In the wrist of a robot arm, the leads of the last motor join the main harness at two sealed M12 panel sockets, one for power and one for signals. Please design what holds them.

It stands on a flat cast floor with two M6 threads, 72 mm apart and 12 mm deep. Take the point midway between them as datum. The socket axes run parallel to the floor and square to the line through the threads, with plugs on both sides. Each socket needs a 12.2 mm hole with a flat that leaves 10.6 mm, so that it can't turn. Plug nuts are 20 mm across and are tightened by hand.

A cover closes the space 38 mm above the floor. Plugging pushes with up to 100 N. The space is dry, but the whole wrist rolls and shakes. 600 a year.

The sockets must stand upright over a flat floor, so an angle does the job: one foot, one upright. It is laser cut from 2 mm S235, bent once to a 4 mm inner radius and zinc plated. The laser cuts the flatted holes at no extra cost.

The socket centres are 20 mm above the floor. A 20 mm nut then clears the 2 mm foot by 8 mm and ends at 30 mm, and the upright stops at 31 mm, under the 38 mm cover. They are 30 mm apart, which leaves 10 mm between nuts for fingertips.

The bracket is 92 mm wide, to reach both threads with 10 mm beyond each hole centre. The foot is 24 mm deep, with its 6.6 mm holes 14 mm behind the upright's front face, so the screw heads stay clear of the bend. A 100 N push at socket height bends the 92 × 2 mm section with about 30 MPa.

The model, in CadQuery:

```python
"""Socket bracket. z is up from the floor; the origin lies at the upright's front face, so the datum midway between the threads is at x = -14."""

import math
import cadquery as cq

CLEARANCE = {3: 3.4, 4: 4.5, 5: 5.5, 6: 6.6, 8: 9, 10: 11, 12: 13.5, 16: 17.5, 20: 22, 24: 26}
BRIDGE_SHEET = 2
SOCKET_FEET = [(-14, -36), (-14, 36)]
SOCKET_PATH, SOCKET_WIDTH, SOCKET_PITCH, SOCKET_HEIGHT, SOCKET_HOLE, SOCKET_FLAT = [(-24, 0), (0, 0), (0, 31)], 92, 30, 20, 12.2, 10.6


def folded(path, thick, radius):
    """The section of a bent strip: path is one face, and the metal lies to its left."""
    (back, floor), (front, _), (_, top) = path
    bend = radius + thick
    return (
        cq.Workplane("XZ")
        .moveTo(back, floor)
        .lineTo(front - bend, floor)
        .tangentArcPoint((front, floor + bend), relative=False)
        .lineTo(front, top)
        .lineTo(front - thick, top)
        .lineTo(front - thick, floor + bend)
        .tangentArcPoint((front - bend, floor + thick), relative=False)
        .lineTo(back, floor + thick)
        .close()
    )


BEND = 4


def socket_cutout(y):
    """For an M12 panel socket (IEC 61076-2); the flat keeps it from turning."""
    r = SOCKET_HOLE / 2
    flat = SOCKET_FLAT - r
    half = math.sqrt(r**2 - flat**2)
    return (
        cq.Workplane("YZ", origin=(0, y, SOCKET_HEIGHT))
        .moveTo(-half, flat)
        .threePointArc((0, -r), (half, flat))
        .close()
        .extrude(-BRIDGE_SHEET)
    )


bracket = folded(SOCKET_PATH, BRIDGE_SHEET, BEND).extrude(SOCKET_WIDTH / 2, both=True)
bracket = bracket.cut(
    cq.Workplane("XY").pushPoints(SOCKET_FEET).circle(CLEARANCE[6] / 2).extrude(BRIDGE_SHEET)
)
for side in (-1, 1):
    bracket = bracket.cut(socket_cutout(side * SOCKET_PITCH / 2))

result = bracket
```
